- In a short circuit, this part carries the blow of a magnet's plunger to the breaker's contact arm and knocks the contact open.
- All lengths are from the front face of the magnet's yoke.
- Plunger: has a 3.8 mm pocket whose floor lies 31.6 mm behind the face at rest. It moves forward 7 mm.
- Return spring: 3.5 mm outside, 2.7 mm inside. It must bear on this part 30 mm behind the face, with 3.1 N at rest, and so return the plunger too.
- Fixed core: 2.3 mm bore, from 7 mm behind to the face.
- Fixed contact: a 1.2 mm strip on the face with a 2.6 mm hole. At rest nothing may stand out of it.
- Contact arm: 4.7 mm ahead of the face. The part should run free for 4.3 mm first. The arm then resists with about 12 N, besides the shock.
- Fixed contact and arm are at different potentials once open, about 400 V while the arc is put out.
- 300,000 a year.

The rod reaches across the gap between the contacts just as they part. A metal one would join them again, so it has to insulate. I mould it in glass-filled PA6, flame-retardant because an arc burns nearby.

It is a 2 mm rod with a 3.6 mm head. The head is 1.6 mm thick, fills the space between pocket floor and spring, and gives the whole coil a seat. The spring thus presses the rod into the plunger and returns both, with no joint between them.

The rod's tip stands 0.4 mm ahead of the yoke. That keeps it 0.8 mm inside the contact's hole at rest and leaves the 4.3 mm run to the arm.

At 2 mm it slides in the core's bore and inside the spring. When it meets the arm, 18.7 mm of it is unguided. With a modulus of 6,000 MPa it buckles at π² x 6,000 x 0.785 / 18.7² = 133 N, against 12 N of steady load. The shock is to be tested.

The part in build123d (millimetres):

```python
"""Striker."""

from collections import namedtuple
from build123d import *

DRAFT = 0.6
Magnet = namedtuple("Magnet", "x y long thick d sleeve core recess stroke seat end tip")
RELEASE = Magnet(x=25.8, y=55.5, long=38, thick=2, d=8, sleeve=9.4, core=14, recess=7, stroke=7, seat=30, end=42, tip=0.4)  # its striker runs free for 4.3
POCKET_D = 3.8
ROD_HEAD = 1.6
PUSH_D = 2


def disc(centre, d):
    return Face(Wire.make_circle(d / 2, Plane((*centre, 0))))


def pad(shapes, start, end, slope=DRAFT, mode=Mode.ADD, plane=Plane.XY, true_at=None):
    """Extrudes flat shapes from one height to another; they narrow on the way by the draft."""
    way, solids = plane.z_dir * (1 if end > start else -1), []
    neutral = Plane(plane.offset(start if true_at is None else true_at).origin, z_dir=way)
    for flat in shapes if isinstance(shapes, list) else [shapes]:
        solid = Solid.extrude(plane.offset(start) * flat, way * abs(end - start))
        solids.append(solid.draft([f for f in solid.faces() if abs(f.normal_at().dot(way)) < 0.5], neutral, slope) if slope else solid)
    add(solids, mode=mode)


def make_round(*steps):
    """A round piece along z: each step (diameter, from, to) is added, or bored if its diameter is negative."""
    with BuildPart() as piece:
        for d, start, end in steps:
            pad(disc((0, 0), abs(d)), start, end, 0, Mode.ADD if d > 0 else Mode.SUBTRACT)
    return piece.part


magnet = RELEASE

result = make_round((POCKET_D - 0.2, -magnet.seat - ROD_HEAD, -magnet.seat), (PUSH_D, -magnet.seat, magnet.tip))
```
